A robot's frame is a stack of plates, and this post makes one storey of it. Two storeys of four posts stand in line, so one design must serve both.

- Clear height between plates: 84 mm.
- Below: a 4 mm plate with a 9 mm hole, and under it a post with an M8 thread 16 mm deep.
- Above: either the same again, or a 6 mm deck held by an M8 × 20 bolt.
- Posts stand on a 158 mm square. A battery tray slides past 11 mm from their axes.
- Load per post: 160 N down, and up to 173 N more or less when the user pushes sideways along the square's diagonal.
- The stack must go together from above, one plate at a time.
- 40 a year.

If each post carries its own stud, tightening it clamps the plate below and leaves a thread ready for the next storey. No loose studs or nuts are needed, and the fitter works only from above.

The stud is 17 mm long. It crosses the 4 mm plate and enters 13 mm of the 16 mm thread, so the shoulder seats before the stud bottoms. Under the shoulder a relief, 6.2 mm across and 3 mm long, gives the threading tool its run-out and stays inside the plate. It is the weakest section: 333 N on 30 mm² would be 11 MPa even if the shoulder carried nothing.

The body is 6061 hexagon bar, 14 mm across flats, for a spanner. Its corners clear the tray by 2.9 mm. The top is tapped M8, 16 mm deep, for the next stud or the deck bolt. Bar is sawn, turned from both ends and anodised.

The part in build123d (millimetres):

```python
"""Post."""

from build123d import *

DOWN = (Align.CENTER, Align.CENTER, Align.MAX)
PITCH = {3: 0.5, 4: 0.7, 5: 0.8, 6: 1, 8: 1.25}  # ISO metric coarse
POST_AF = 14
POST_L = 84
POST_STUD_L, POST_THREAD_L, POST_RELIEF_D, POST_RELIEF_L = 17, 16, 6.2, 3


def rims(part, diameter, z):
    """The round edges of that diameter at that height."""
    return part.edges().filter_by(GeomType.CIRCLE).filter_by(lambda e: abs(2 * e.radius - diameter) < 0.005 and abs(e.arc_center.Z - z) < 0.005)


def tap_depths(size, thread):
    """Tap drill, and how deep it goes under a blind thread."""
    return round(size - PITCH[size] + 0.01, 1), thread + 3 * PITCH[size]


def blind_thread(size, thread):
    """The room of a blind tapped hole, from z = 0 down."""
    drill, depth = tap_depths(size, thread)
    with BuildPart() as room:
        Cylinder(size / 2, thread, align=DOWN)
        Cylinder(drill / 2, depth, align=DOWN)
    return room.part


def hexagon_bar(length):
    with BuildPart() as bar:
        with BuildSketch():
            RegularPolygon(POST_AF / 2, 6, major_radius=False)
        extrude(amount=length)
    return bar.part


bar, upper = hexagon_bar(POST_L), blind_thread(8, POST_THREAD_L)
with BuildPart() as post:
    add(bar)
    Cylinder(POST_RELIEF_D / 2, POST_RELIEF_L, align=DOWN)
    with Locations((0, 0, -POST_RELIEF_L)):
        Cylinder(8 / 2, POST_STUD_L - POST_RELIEF_L, align=DOWN)
    chamfer(rims(post, 8, -POST_STUD_L), 1)
    with Locations((0, 0, POST_L)):
        add(upper, mode=Mode.SUBTRACT)

result = post.part
```
